Stacked into a 60 mm core, these sheets carry the flux of a four-pole, three-phase servo motor: 0.65 mWb a pole at up to 267 Hz. All radii are from the axis. The core must stay tight in an aluminium bore of 49 mm H7 that grows about 0.06 mm more than steel when hot. A rotor 24.3 mm across turns inside, with magnets spanning 75°. Twelve coil sides, each of 48 wires of 0.63 mm copper, need room with an insulating lining. A 3 mm locking pin comes in from the side and ends at 23.5 mm radius. With 120 to a core, 72,000 are needed a year.

At 72,000 a year a progressive die pays, and it repeats the slots exactly. M400-50A in 0.5 mm is the cheaper choice; thinner sheet would lose less at 267 Hz but double the strokes if halved.

Each magnet covers 2.5 slot pitches, so 3 mm teeth run at 0.65 mWb / (2.5 x 3 x 60 mm) = 1.44 T. The yoke is thinnest behind the pin's notch, 3.3 mm, where half the flux gives 1.64 T. The notch lies over a slot, so I keep it only 1 mm deep. It is 4 mm wide, since the pin goes in after the core.

The slots run from 13.5 to 20.2 mm radius and hold 15 mm² of copper each. Their mouths are 2 mm wide. The bore is 25 mm, which leaves 0.35 mm round the rotor.

The rim is 49.09 mm, held to +0.07/-0.01, so every core starts with at least 0.05 mm of grip in the housing. In the worst case heat takes all of that, and the pin holds the core.

The model, in build123d:

```python
"""Lamination."""

import math
from build123d import *

FRAME = 55
HALF = FRAME / 2
LEAD_IN = 0.5
SHRINK = 0.09  # of the housing on the core; 0.03 is left at 110 K of rise
CORE_D = 49
CORE_BORE = 25
SHEET_T = 0.5
KEY_D = 3
KEY_L = 4
NOTCH_W, NOTCH_FLOOR = KEY_D + 1, HALF - KEY_L  # the pin goes in after the core, and stops flush on the notch's floor
SLOTS, TOOTH_W, SLOT_MOUTH, SLOT_TOP, SLOT_FLOOR = 12, 3, 2, 13.5, 20.2
SLOT_PITCH = 360 / SLOTS
SLOT_FLOOR_R, SLOT_TOP_R = 0.8, 0.3


def corners(x, y):
    return [(x, y), (-x, y), (-x, -y), (x, -y)]


def slot_side(u, inset=0):
    """Half the slot's width at distance u from the axis; the teeth are parallel."""
    half = math.radians(SLOT_PITCH / 2)
    return u * math.tan(half) - (TOOTH_W / 2 + inset) / math.cos(half)


def slot_outline():
    """One slot along +x, as (x, y, corner radius); its mouth reaches into the bore."""
    side = [(CORE_BORE / 2 - 1, SLOT_MOUTH / 2, SLOT_TOP_R), (SLOT_TOP, SLOT_MOUTH / 2, SLOT_TOP_R), (SLOT_TOP, slot_side(SLOT_TOP), SLOT_TOP_R),
            (SLOT_FLOOR, slot_side(SLOT_FLOOR), SLOT_FLOOR_R)]
    return [(x, -y, r) for x, y, r in side] + side[::-1]


def rounded_polygon(outline, plane=Plane.XY):
    with BuildSketch(plane) as sketch:
        Polygon(*[(x, y) for x, y, _ in outline], align=None)
        for x, y, radius in outline:
            if radius:
                fillet(sketch.vertices().sort_by_distance((x, y, 0))[0], radius)
    return sketch.sketch


def notch_outline():
    """The way for the key pin, open to the rim at -x."""
    rim = CORE_D / 2 + LEAD_IN
    return [(x - (rim + NOTCH_FLOOR) / 2, y, 0.2) for x, y in corners((rim - NOTCH_FLOOR) / 2, NOTCH_W / 2)]


slot, notch = rounded_polygon(slot_outline()), rounded_polygon(notch_outline())
with BuildPart() as sheet:
    with BuildSketch():
        Circle((CORE_D + SHRINK) / 2)
        Circle(CORE_BORE / 2, mode=Mode.SUBTRACT)
        with PolarLocations(0, SLOTS):
            add(slot, mode=Mode.SUBTRACT)
        add(notch, mode=Mode.SUBTRACT)
    extrude(amount=SHEET_T)

result = sheet.part
```
